Splashing mineral oil must stay inside a gear housing, and dust and water outside, at the flat joint between the housing's top and its cover. Measured from the middle of the joint, the cover is 171 x 121 mm with 4 mm corners and is hollow over 141 x 91 mm, the housing's opening is up to 144 x 93 mm, and ten M6 screws stand at (±78.5, ±53.5), (±26, ±53.5) and (±78.5, 0) mm. Tightened, the two faces stand 0.85 mm apart; the yearly need is 10,000.

The joint needs a soft seal that stands mineral oil and fills a 0.85 mm gap, so I cut it from 1 mm NBR sheet. The screws then squeeze it by 0.15 mm, or 15%.

Its outline follows the cover, 171 x 121 mm with 4 mm corners. The window is 143 x 93 mm, which leaves a frame 14 mm wide all round.

The ten holes are 6.6 mm, 0.3 mm clear of the M6 screws on each side, and lie on the middle of the frame. That leaves (14 - 6.6) / 2 = 3.7 mm of rubber on both sides of every hole. The oil has no short way to a screw, and the strips are wide enough to cut cleanly with a steel-rule die.

The part is flat and of one thickness, so one stroke cuts outline, window and holes together.

CAD program (build123d, mm):

```python
"""Cover gasket."""

from build123d import *

GASKET = 1
COVER_W = 171
COVER_L = 121
COVER_SCREWS = [(x, y) for x in (-78.5, -26, 26, 78.5) for y in (-53.5, 0, 53.5) if y or abs(x) > 26]
outer = RectangleRounded(COVER_W, COVER_L, 4)
inner = RectangleRounded(COVER_W - 28, COVER_L - 28, 4)
holes = COVER_SCREWS
d = 6.6

with BuildPart() as sheet:
    with BuildSketch():
        add(outer)
        add(inner, mode=Mode.SUBTRACT)
        with Locations(*holes):
            Circle(d / 2, mode=Mode.SUBTRACT)
    extrude(amount=GASKET)

result = sheet.part
```
